As the oil in a transformer warms and cools, up to 36 litres move between the tank and an expansion drum above it. This part is the only way between them.

- Datum: the top of the tank's steel cover, which is 6.35 mm thick.
- The drum lies level, 304.8 mm across with a 3 mm wall, and its axis is 330 mm up. The connection runs upright, straight below that axis.
- No air may stay trapped under the cover.
- Water and sludge that settle in the drum must not run back into the tank.
- The fastest change is 36 litres in an hour.
- Joints must be oil-tight for life. Other parts carry the drum's weight.
- Outdoor air, mineral oil up to about 100 °C.
- 120 a year.

Straight steel tube, sawn square, is enough, since both joints can be welded. I take 22.2 mm tube with a 3 mm wall, which matches the drum's wall for welding. Its 16.2 mm bore passes 36 litres an hour at 10,000 / 207 = 48 mm/s, which is slow enough to need almost no head.

The two ends set the length. The lower one stops flush with the underside of the cover; if it hung lower, a layer of air would stay round it. The upper one stands 20 mm above the drum's outer bottom, so 17 mm inside it, and leaves a sump for water and sludge. That adds up to 6.35 + 177.6 + 20 = 204 mm. The pipe is painted together with the cover after welding.

The part in OpenSCAD (millimetres):

```openscad
// Oil pipe, upright. z = 0 is its lower end, at the cover's underside: 6.35 below the datum, the cover's top.

$fn = 96;

PLATE_6 = 6.35;
CONSERVATOR_D = 304.8;
CONSERVATOR_Z = 330;
OIL_PIPE = [22.225, 3];  // outside diameter, wall
SUMP_H = 20;
eps = 0.01;

module ring(bore, outside, height) {
    difference() {
        cylinder(d = outside, h = height);
        translate([0, 0, -eps])
            cylinder(d = bore, h = height + 2 * eps);
    }
}

d = OIL_PIPE[0];
wall = OIL_PIPE[1];

ring(d - 2 * wall, d, PLATE_6 + CONSERVATOR_Z - CONSERVATOR_D / 2 + SUMP_H);
```
